- The fixed half of a hinge for an incubator's inner door; two brackets, 459 mm apart in height, carry it.
- Mounts on the flat steel front panel. Two M4 threads lie 10 mm outward of the pin's axis, 18 mm above and below the hinge's middle.
- The pin is upright, 4 mm thick, with its axis 10.45 mm in front of the panel.
- The door's own hinge eyes take the pin from 14.2 to 29 mm above and below the middle.
- On the panel, a rubber gasket ends 2 mm inward of the axis, and the outer door's seal starts 27 mm outward.
- The door weighs 5.5 kg, centred 260 mm from the pin. The upper bracket is pulled by 54 N × 260 / 459 = 31 N.
- The door can be hung on either side of the cabinet.
- Humid air when the door is open; wiped with ethanol.
- 4,000 a year.

The pin stands 10.45 mm off the panel, so a flat hinge leaf won't reach it. The bracket is one strip of 1.5 mm stainless 304: a base on the panel, a riser, and an eye curled at its top. It is laser cut, then bent and curled, with no weld to rust.

The eye is 28 mm long and sits between the door's two eyes with 0.2 mm at each end. Its 4.2 mm bore gives the pin 0.1 mm of play all round.

The riser is as wide as the eye. With the door shut, the pull bends it by 31 × 9 / (28 × 1.5² / 6) = 27 MPa, well within this steel.

The base is 58 mm long, so its two 4.5 mm holes lie above and below the riser, where a screwdriver passes beside the eye. The riser clears the gasket by 4 mm, and the base ends 10 mm before the outer door's seal.

Both halves match about the middle, so the same piece turned over serves the other side.

CAD program (build123d, mm):

```python
"""Frame bracket. The fixed half of a frame hinge, with the pin's axis over the origin.
It lies on its back: the panel's face is z = 0, y points up the cabinet and -x outward."""

from itertools import pairwise
from build123d import *

PLATE = 1.5
FRAME_Y = -6
SQUEEZED = 0.85
RIM_PITCH = 36
FRAME_PIN_D, FRAME_HINGE_LENGTH, FRAME_HINGE_X, HINGE_PAD = 4, 58, 270, 1
LEAF_LIFT = HINGE_PAD * SQUEEZED
FRAME_PIN = (-260, FRAME_Y - LEAF_LIFT - PLATE - FRAME_PIN_D / 2 - 0.1)


def pair(centre, pitch):
    return centre - pitch / 2, centre + pitch / 2


def outline(*corners):
    """A face through these corners; a third number rounds its corner."""
    with BuildSketch() as face:
        Polygon(*[corner[:2] for corner in corners], align=None)
        for x, y, radius in (corner for corner in corners if len(corner) == 3):
            fillet(face.vertices().sort_by_distance((x, y, 0))[0], radius)
    return face.sketch


def fold(points, t, radius=None):
    """The section of a sheet bent along these points; its metal lies to their left."""
    radius = radius or t
    ways = [(Vector(b) - Vector(a)).normalized() for a, b in pairwise(points)]
    lefts = [Vector(-way.Y, way.X) for way in ways]
    near, far = [], []
    for point, m, n in zip(points, lefts[:1] + lefts, lefts + lefts[-1:]):
        across, turn = Vector(point) + (m + n) * (t / (1 + m.dot(n))), m.cross(n).Z
        near.append(point + ((radius + t * (turn > 0),) if turn else ()))
        far.append((across.X, across.Y) + ((radius + t * (turn < 0),) if turn else ()))
    return outline(*near, *far[::-1])


def bent(points, t, width, radius=None):
    """A strip of that width along y, bent along points in (x, z)."""
    with BuildPart() as strip:
        with BuildSketch(Plane.XZ):
            add(fold(points, t, radius))
        extrude(amount=width / 2, both=True)
    return strip.part


def knuckles(t, pin, length, middle):
    """A hinge's eyes along y, curled up from a leaf on z = 0 that lies toward +x: the middle one or the outer two."""
    bore, half = pin / 2 + 0.1, round(length / 4)
    spans = [(-half, half)] if middle else [(-length / 2, -half - 0.2), (half + 0.2, length / 2)]
    with BuildPart() as eyes:
        for start, end in spans:
            with BuildSketch(Plane.XZ.offset(-start)):
                with Locations((0, bore + t)):
                    Circle(bore + t)
                    Circle(bore, mode=Mode.SUBTRACT)
                Rectangle(bore + t + 0.5, bore + t, align=Align.MIN, mode=Mode.SUBTRACT)
                Rectangle(bore + t + 0.5, t, align=Align.MIN)
            extrude(amount=start - end)
    return eyes.part


bore, rise, screw = FRAME_PIN_D / 2 + 0.1, -FRAME_PIN[1], -FRAME_HINGE_X - FRAME_PIN[0]
root, half = -bore - 2 * PLATE, FRAME_HINGE_LENGTH / 2
with BuildPart() as bracket:
    with BuildSketch():
        add(outline((screw - 7, -half, 2), (root, -half), (root, half), (screw - 7, half, 2)))
    extrude(amount=PLATE)
    add(bent([(screw, 0), (-bore, 0), (-bore, rise)], PLATE, 2 * round(half / 2)))
    add(knuckles(PLATE, FRAME_PIN_D, FRAME_HINGE_LENGTH, True).moved(Pos(-bore - PLATE, 0, rise) * Rot(Y=90)))
    with Locations(*[(screw, y) for y in pair(0, RIM_PITCH)]):
        Hole(2.25)

result = bracket.part
```
